- Gives a robot's five teaching switches keys that a gloved finger can press, and keeps splashes out.
- Datum: top face of the key board, on the joint's axis.
- Switches: 2.1 high, 3 N, one at the centre and four on a 10.5 radius at 0°, 90°, 180° and 270°.
- The cap's underside is 3.8 above the board. Its round opening is 31 wide and 2 deep, and a 1 mm sheet with the same opening lies on top.
- The cap's outer crown is 9.3 above the board; keys may not stand above it.
- Three cap bosses, up to 10 across, stand on the board on a 22 radius at 30°, 150° and 270°.
- Cap and board are screwed together and can clamp what lies between them.
- 1,500 needed each year.

Keys and seal in one piece leave no gaps for liquid, so I mould the mat in silicone. Its skirt, 37 across, is 4.25 high in a space of 3.8. Cap and board squeeze it by a tenth, and that is the seal. Three hollows in the skirt fit round the cap's bosses, so the mat can't turn.

The keys rise 7.8 above the board. That is 1 mm over the sheet, easy to feel, and 1.5 under the crown, safe from scrapes. They are a round centre key and four ring segments with 2 mm gaps, joined by a 0.8 web. Below each a stub 3 mm across ends 0.3 above its switch, so nothing is pressed at rest.

The outer keys end close to the skirt, with hardly any free web there. They rock about that edge, and their feel must be tried.

The part in OpenSCAD (millimetres):

```openscad
/* Key mat. Silicone: a skirt clamped between key board and cap, a thin web, and five keys over the switches.
z runs along the joint's axis toward the keys; the key board's top face is at z = 74.7. */

$fn = 96;
eps = 0.01;

CAP_WALL = 2.5;
DISH = 2.5;  // depth of the crown's dish
BADGE = 1;  // the disc in it that hides the screws
POST_ANGLES = [30, 150, 270];  // board and cap to encoder bracket
crown = 84;
post_circle = 22;
KEY_HOLE = 15.5;
KEY_CIRCLE = 10.5;
KEY_SWITCH = 2.1;
KEY_PLAY = 0.3;
KEY_WEB = 0.8;
KEY_SKIRT = 18.5;
KEY_SQUEEZE = 0.45;

board = 74.7;  // the key board's top face
dish_floor = crown - DISH - BADGE;
under = dish_floor - CAP_WALL + 0.5;
web_z = under - KEY_WEB;
plunger = web_z - board - KEY_SWITCH - KEY_PLAY;

module skirt_and_web() {
    difference() {
        rotate_extrude()
            polygon([
                [0, web_z], [KEY_HOLE - 1.4, web_z], [KEY_HOLE - 1.3, board - KEY_SQUEEZE],
                [KEY_SKIRT, board - KEY_SQUEEZE], [KEY_SKIRT, under], [0, under]
            ]);
        for (a = POST_ANGLES)  // keyed on the cap's bosses
            rotate(a)
                translate([post_circle, 0, under])
                    cylinder(r = 5.1, h = 10, center = true);
    }
}

module keys() {
    offset(r = 1) offset(delta = -1)
        difference() {
            circle(KEY_HOLE - 1.5);
            circle(7);
            for (angle = [45, 135])
                rotate(angle)
                    square([2 * KEY_HOLE, 2], center = true);
        }
    circle(5);
}

module plunger() {
    translate([0, 0, web_z - plunger])
        cylinder(r = 1.5, h = plunger + KEY_WEB / 2);
}

union() {
    skirt_and_web();
    translate([0, 0, under - eps])
        linear_extrude(crown - 1.5 - under + eps)
            keys();
    plunger();
    for (a = [0 : 90 : 270])
        rotate(a)
            translate([KEY_CIRCLE, 0, 0])
                plunger();
}
```
